Two opposed vanes slide in a vacuum pump's rotor and sweep its first chamber. Distances count from the rotor's axis.

- Chamber: honed iron, 95 mm bore, its centre 7.5 mm off the axis. The wall is thus 40 mm away at the nearest and 55 mm at the farthest. The end plates stand 110 mm apart.
- Rotor: steel, 79.92 mm diameter, 1,440 rpm. Slots 8 mm wide, with their floor at 11.5 mm.
- Springs: two push the vanes apart, 30 mm either side of mid-length, through 5 mm holes in the rotor. Each is 4.5 mm thick and 70 mm long when free, on a loose pin of 3 × 55 mm.
- Pressure across a vane: up to 1.4 bar.
- Mineral oil at an estimated 70 °C, with some water vapour.
- The vane must not score the bore.
- 6,000 a year, two per pump.

The tip rubs on iron at 0.055 × 151 = 8.3 m/s, so weight and wear choose the material. A phenolic laminate vane weighs about 32 g and presses outward with 0.032 × 0.041 × 151² = 30 N. Steel would press more than five times as hard and could score the bore.

The height is 28 mm. Pushed fully in, the vane stops 0.5 mm above the slot's floor. Fully out, 15 mm stand free and 13 mm stay guided. There 1.4 bar bends it with only 1.5 N/mm².

It is 7.92 mm thick, for 0.08 mm of play in the slot. At 109.64 mm long it has 0.36 mm between the plates, because laminate swells with moisture and warmth. The tip is fully rounded, as its angle to the bore changes during each turn.

Two pockets, 5 mm wide and 10 mm deep, hold the springs. They leave at least 57 mm between opposite floors, so the 55 mm pins never jam. The vane is milled from sheet, which needs no mould.

The model, in FreeCAD:

```python
"""HV vane, for the first chamber.

It stands on its inner edge, with its length along x. Heights count from that edge, which runs 12 to 27 mm from the rotor's axis.
"""

import FreeCAD as App
import Part
from FreeCAD import Vector

HV_L = 110
LV_L = 28
VANE_T = 7.92
VANE_H = 28
VANE_PLAY = {HV_L: 0.36, LV_L: 0.12}  # room for the laminate to warm and swell
HV_SPRINGS = (-30, 30)
SPRING_HOLE = 5
SPRING_SEAT = 10
length = HV_L
springs = HV_SPRINGS

vane_l = length - VANE_PLAY[length]
x = -vane_l / 2
r = VANE_T / 2

# upright profile with a round top
p1 = Vector(x, -r, 0)
p2 = Vector(x, r, 0)
p3 = Vector(x, r, VANE_H - r)
p4 = Vector(x, -r, VANE_H - r)
profile = Part.Wire([
    Part.LineSegment(p1, p2).toShape(),
    Part.LineSegment(p2, p3).toShape(),
    Part.Arc(p3, Vector(x, 0, VANE_H), p4).toShape(),
    Part.LineSegment(p4, p1).toShape(),
])
vane = Part.Face(profile).extrude(Vector(vane_l, 0, 0))

holes = [Part.makeCylinder(SPRING_HOLE / 2, SPRING_SEAT, Vector(s, 0, 0)) for s in springs]

result = vane.cut(holes)
Part.show(result)
```
